The right wheel of our cleaning robot sits on a swinging gear case, which needs its cover. Origin: pivot axis; x toward the wheel, y up, z outward.

The case's rim is at z 15.7, from x -15.1 to 69.2 and y ±17. Its screw bosses, for 2.2 mm screws with 4.2 × 1.8 heads, are at (-11.5, 0) and (65.6, ±13.4), in steps 1.2 deep. Two 2 mm gear pins at x 17.4 and 34.8 end at z 16.8. The gears on them reach z 15.3 and 10.8, both with radius 14.2. The axle's 4 mm tip, at x 52.2, ends at z 17.8 in an 8 × 5 mm bush.

Outside, a fixed wall starts at z 18.6, with a 7.2 mm pivot hole to z 21.4. A spring pulls toward +x with 18 N at y 26, z 16.85. Near full drop the arm must press a switch whose plunger is at z 8, 31 mm from the pivot. We build 60,000 a year.

The cover closes the gears, but it also takes the spring's pull, the outer pivot and the switch. I make all of that one moulding in PA6-GF30, for stiffness.

The plate is 2.3 mm thick and ends at z 18.0, 0.6 short of the wall. Screw heads therefore sink 1.9 mm, and the plate steps down 1.2 mm into the case under them, which also locates it.

The spring's lever is part of the plate, 8 mm wide, so the pull lies in its own plane and doesn't twist it. With 18 N about 11 mm beyond the edge, bending is 198 N mm / 24.5 mm³ = 8 MPa. A 4 mm peg at radius 31 reaches in to z 5 for the switch.

A hollow 7 mm trunnion turns in the pivot hole. The axle's bush needs more depth than the plate has, so a boss runs in to z 12. Another, 5 mm across, reaches down to z 11 and steadies the second pin close to its lower gear.

CAD program (build123d, mm):

```python
"""Right arm cover."""

import math
from build123d import *

DRAFT = 0.6
SMALL_CLEAR = 2.5
SMALL_SINK = 4.6
MODULE = 0.6
PINION_Z = 12
GEAR_Z = 46
STAGE = MODULE * (PINION_Z + GEAR_Z) / 2
ARM_L = 3 * STAGE
GEAR_LOW = 2.4
SMALL_W = 5
LARGE_W = 3.4
PIN_D = 2
PIN_LOW = 0.8
GEAR_PIN = 16
CASE_H = 15.7
COVER_T = 2.3
CASE_HALF = 17
ARM_SCREWS, PAD_DROP, HEAD_SINK = [(-11.5, 0), (ARM_L + 13.4, 13.4), (ARM_L + 13.4, -13.4)], 1.2, 1.9
ARM_X = 125
AXLE_TIP_D = 4
TRUNNION_D = 7
SPRING_LEVER = 26
SPRING_EYE = 2.6
TRIP_LEVER = 31
TRIP_D = 4
LIFT_X = 133


def poly(*corners):
    """A closed outline; a corner (x, y, r) is rounded."""
    face = Face(Wire.make_polygon([c[:2] for c in corners]))
    for x, y, r in (c for c in corners if len(c) > 2 and c[2]):
        face = face.fillet_2d(r, [face.vertices().sort_by_distance((x, y, 0))[0]])
    return face


def rect(x0, x1, y0, y1, r=0):
    (x0, x1), (y0, y1) = sorted((x0, x1)), sorted((y0, y1))
    return poly((x0, y0, r), (x1, y0, r), (x1, y1, r), (x0, y1, r))


def disc(at, d):
    return Face(Wire.make_circle(d / 2, Plane((*at, 0))))


def discs(points, d):
    return [disc(p, d) for p in points]


def slot(a, b, w):
    a, b = Vector(*a), Vector(*b)
    along = (b - a).normalized() * (w / 2)
    side = Vector(-along.Y, along.X)
    return Face(Wire([Edge.make_line(a - side, b - side), Edge.make_three_point_arc(b - side, b + along, b + side),
                      Edge.make_line(b + side, a + side), Edge.make_three_point_arc(a + side, a - along, a - side)]))


def prism(outline, start, end, draft=DRAFT, axis="z"):
    """The outline, (x, y), (x, z) or (y, z), at start on the axis, extruded to end and narrowing by the draft."""
    plane, sign = {"z": (Plane.XY, 1), "y": (Plane.XZ, -1), "x": (Plane.YZ, 1)}[axis]
    base, way = plane.offset(sign * start), plane.z_dir * (sign * (end - start))
    solid = Solid.extrude(outline.moved(base.location), way)
    if not draft:
        return solid
    walls = [f for f in solid.faces() if abs(f.normal_at().dot(plane.z_dir)) < 0.5]
    return solid.draft(walls, Plane(base.origin, z_dir=way), draft)


def pad(outlines, start, end, draft=DRAFT, axis="z", mode=Mode.ADD):
    add([prism(o, start, end, draft, axis) for o in (outlines if isinstance(outlines, list) else [outlines])], mode=mode)


def cut(outlines, start, end, draft=DRAFT, axis="z"):
    pad(outlines, start, end, draft, axis, Mode.SUBTRACT)


def holes(points, d, start, end, axis="z"):
    cut(discs(points, d), start, end, 0, axis)


def pin_seats(points, length):
    """Blind seats, which shut the pins in between case and cover."""
    holes(points, PIN_D + 0.03, PIN_LOW, PIN_LOW + length + 0.05)


GEAR_PINS = [(STAGE, 0), (2 * STAGE, 0)]


def cover_bosses():
    pad(disc(GEAR_PINS[1], 5), CASE_H, GEAR_LOW + SMALL_W + LARGE_W + 0.2)
    pin_seats(GEAR_PINS, GEAR_PIN)


def arm_outline(inset):
    nose, tail, half = -15.1 + inset, ARM_L + CASE_HALF - inset, CASE_HALF - inset
    corners = [(nose, 12.3 - 0.8 * inset, 14 - inset), (8, half, 20 - inset), (tail, half, 3.6 - inset)]
    return poly(*corners, *((x, -y, r) for x, y, r in reversed(corners)))


def screw_pads(grow):
    """Where the cover steps down into the case to sink its screws; the steps also locate it."""
    r = 3.4 + grow
    return [rect(x - r, x + 9, y - math.copysign(r, y), y + math.copysign(9, y), 3) if y else rect(x - 9, x + r, -r, r, 3) for x, y in ARM_SCREWS]


side = 1

top = CASE_H + COVER_T
with BuildPart() as cover:
    pad(arm_outline(0), CASE_H, top, 0)
    pad(slot((0, side * 10), (0, side * TRIP_LEVER), 8), CASE_H, top, 0)
    pad(disc((0, side * TRIP_LEVER), TRIP_D), LIFT_X - ARM_X - 3, CASE_H, -DRAFT)
    holes([(0, side * SPRING_LEVER)], SPRING_EYE, CASE_H, top)
    pad(disc((0, 0), TRUNNION_D), top, top + 3)
    cut(disc((0, 0), 3.2), top + 3, top - 0.5)
    pad(disc((ARM_L, 0), 11.4), CASE_H, top - 6)
    holes([(ARM_L, 0)], 7.96, top - 5, top)
    holes([(ARM_L, 0)], AXLE_TIP_D + 0.6, top - 6, top)
    cover_bosses()
    pad([(step & arm_outline(0)).face() for step in screw_pads(0)], CASE_H, CASE_H - PAD_DROP, 0)
    holes(ARM_SCREWS, SMALL_SINK, top, top - HEAD_SINK)
    holes(ARM_SCREWS, SMALL_CLEAR, CASE_H - PAD_DROP, top)

result = cover.part
```
